The adjustable leg of a wearable seat slides out of a glass-filled nylon tube. This piece lines the tube's mouth and guides the leg.

Datum: the plane of the mouth, at the centre of the oval.
- Tube's bore: 39.7 × 57.7 mm at the mouth, narrowing by 0.5° a side going up.
- A window in the tube's front wall, 8.8 mm wide, from 15.9 to 21.5 mm above the mouth, is there to hold the piece.
- Leg: an oval of 35.3 × 53.3 mm, also glass-filled nylon. It slides by 132 mm. Its end block, 38 mm wide, comes up against the mouth at the shortest setting.
- With the wearer seated, the leg presses on the rear side with about 560 N, twice that in a hard sit.
- The piece goes in from below before the leg.
- It runs dry, with grit and water about. Make 40,000 a year.

Glass-filled nylon should not rub on itself, so the lining is acetal. It fills the gap between two ovals, a thin ring that moulding gives directly.

The bush is 22 mm long with a wall of about 1.7 mm. Its outside is 0.06 mm under the bore at the mouth and tapers upward, so it goes in by hand and is backed by the tube. The bore inside narrows to 0.25 mm of play a side at the top, where the leg is guided closest.

To hold it, a finger 8.6 mm wide is cut free in the front wall by two slits that begin 6 mm above the mouth. Its barb stands 0.6 mm proud, 16 mm up, and springs into the tube's window. The barb slopes on top, to ride in, and is square below, so the leg cannot drag the bush out. It sits at the front, away from the side that the seated leg presses on.

The lower edge lies flush with the mouth and meets the end block.

CAD program (build123d, mm):

```python
"""Guide bush."""

from functools import cache
from math import radians, tan
from build123d import *

DRAFT = 0.6
PLAY = 0.25
TUBE_W, TUBE_MOUTH = 43, -360
TUBE_D, MID = 61, -17  # depth and middle of the oval
BORE_W, CORE_DRAFT, CORE_TIP = 35.8, 0.5, 36  # the bore at its waist
FLOOR_T = 4.5
BUTTON_Z = -132
BLOCK_H = 19
GUIDE_L, BARB_Z, BARB_W, BARB_H = 22, 16, 8, 0.6
FLATS = TUBE_D - TUBE_W
FLOOR_Z = BUTTON_Z - BLOCK_H / 2
WAIST = FLOOR_Z - FLOOR_T / 2
LEG_W = BORE_W - 2 * PLAY


def forward(y):
    return Plane((0, y, 0), x_dir=(-1, 0, 0), z_dir=(0, 1, 0))


def slope(length, angle=DRAFT):
    return length * tan(radians(angle))


def span(x0, x1, y0, y1, mode=Mode.ADD, r=0):
    """A rectangle between two corners of the open sketch."""
    with Locations(((x0 + x1) / 2, (y0 + y1) / 2)):
        if r:
            RectangleRounded(abs(x1 - x0), abs(y1 - y0), r, mode=mode)
        else:
            Rectangle(abs(x1 - x0), abs(y1 - y0), mode=mode)


@cache
def outline(*corners):
    """A face through corners (x, y) or (x, y, radius)."""
    with BuildSketch() as face:
        turn = sum(a[0] * b[1] - a[1] * b[0] for a, b in zip(corners, corners[1:] + corners[:1]))
        Polygon(*[c[:2] for c in (corners if turn > 0 else corners[::-1])], align=None)
        for x, y, *r in corners:
            if r:
                fillet(face.vertices().sort_by_distance((x, y, 0))[0], r[0])
    return face.sketch


def prism(plane, face, length, taper=0, both=False):
    with BuildPart() as body:
        with BuildSketch(plane):
            add(face)
        extrude(amount=length, taper=taper, both=both)
    return body.part


def block(plane, x0, x1, y0, y1, length, taper=0, r=0, both=False):
    with BuildPart() as body:
        with BuildSketch(plane):
            span(x0, x1, y0, y1, r=r)
        extrude(amount=length, taper=taper, both=both)
    return body.part


def bore_width(z):
    """The tube's bore widens from its waist both ways; the lower core's tip has more draft."""
    tip = min(max(WAIST - z, 0), CORE_TIP)
    return BORE_W + 2 * slope(tip) + 2 * slope(abs(z - WAIST) - tip, CORE_DRAFT)


def oval_core(plane, width, length, taper=CORE_DRAFT):
    with BuildPart() as room:
        with BuildSketch(plane), Locations((0, MID)):
            RectangleRounded(width, width + FLATS, width / 2 - 0.4)
        extrude(amount=length)
        draft(room.faces().filter_by(Axis.Z, reverse=True), plane, taper)
    return room.part


def guide_bore():
    return oval_core(Plane.XY, round(LEG_W + 2 * PLAY + 2 * slope(GUIDE_L), 2), GUIDE_L, DRAFT)


@cache
def make_guide_bush():
    """Stands in the tube's mouth, on z = 0, with the oval's centre at y = -17 and the front toward +y; its barb is on a finger between two slits."""
    with BuildPart() as bush:
        add(oval_core(Plane.XY, bore_width(TUBE_MOUTH) - 0.06, GUIDE_L, DRAFT))
        chamfer(bush.faces().sort_by(Axis.Z)[-1].edges(), 0.4)
        wall = MID + (bore_width(TUBE_MOUTH + BARB_Z) + FLATS) / 2
        barb = outline((wall - 1.5, BARB_Z), (wall + BARB_H, BARB_Z), (wall + BARB_H, BARB_Z + 0.8), (wall - 1.5, GUIDE_L - 0.5))
        add(prism(Plane.YZ, barb, BARB_W / 2, both=True))
        add(guide_bore(), mode=Mode.SUBTRACT)
        add([block(forward(MID), s * (BARB_W / 2 + 0.3), s * (BARB_W / 2 + 2.3), 6, GUIDE_L + 2, TUBE_D, r=0.9) for s in (1, -1)], mode=Mode.SUBTRACT)
    return bush.part


result = make_guide_bush()
```
